- Four of these carry the plate on which a robot arm stands, inside the robot's steel cabinet.
- Datum: the arm's vertical axis, and the top of the 10 mm cabinet floor.
- Leg centres: ±118 mm along the robot, ±143 mm across.
- Above: the underside of a 25 mm steel plate, 310 × 360 mm, 265 mm over the floor.
- Keep clear: cabinet bolts with 18 mm heads at -62 and +63 mm along, ±140 mm across. A driver reaches them from above.
- Load at the plate: up to 1,140 N m in any direction, twisting or tipping, plus 100 kg. The arm reaches 1.78 m, so any give here grows at the tool.
- Dry, indoors. Needed: 200 a year.

Stiffness decides here, since the tool is 1.78 m away. A closed square tube resists bending both ways and twist, and needs only two saw cuts: 60 × 60 × 5 mm in S235, 265 mm long, welded to floor and plate.

Tipping over a corner puts about 3.1 kN on one leg, plus 0.25 kN of weight. On 1,080 mm² that is 3 MPa. Twisting pushes each leg sideways with 1,140 / (4 × 0.185) = 1.5 kN; with both ends welded, bending stays under 16 MPa. The sideways give, bending and shear together, is 0.03 mm, or about 0.3 mm at full reach.

The tube's face stays 25 mm or more from the axes of the cabinet bolts, so their heads and the driver pass. There are no holes. The leg is powder coated together with the welded frame.

The part in CadQuery (millimetres):

```python
"""Arm leg. The origin is on the leg's own axis, at the top of the cabinet floor; CABINET_Z and FOOT_Z are heights over the ground."""

import cadquery as cq

CABINET_Z = 290
CABINET_FLOOR_T = 10
TUBE_WALL = 5
TUBE_CORNER = 5
CABINET_FLOOR = CABINET_Z + CABINET_FLOOR_T
ARM_PLATE_T = 25
LEG = 60
FOOT_Z = 590
LEG_L = FOOT_Z - ARM_PLATE_T - CABINET_FLOOR


def square_tube(size, length):
    return (
        cq.Workplane("XY")
        .rect(size, size)
        .extrude(length)
        .edges("|Z")
        .fillet(TUBE_CORNER)
        .cut(
            cq.Workplane("XY")
            .rect(size - 2 * TUBE_WALL, size - 2 * TUBE_WALL)
            .extrude(length)
        )
    )


def make_arm_leg():
    return square_tube(LEG, LEG_L)


result = make_arm_leg()
```
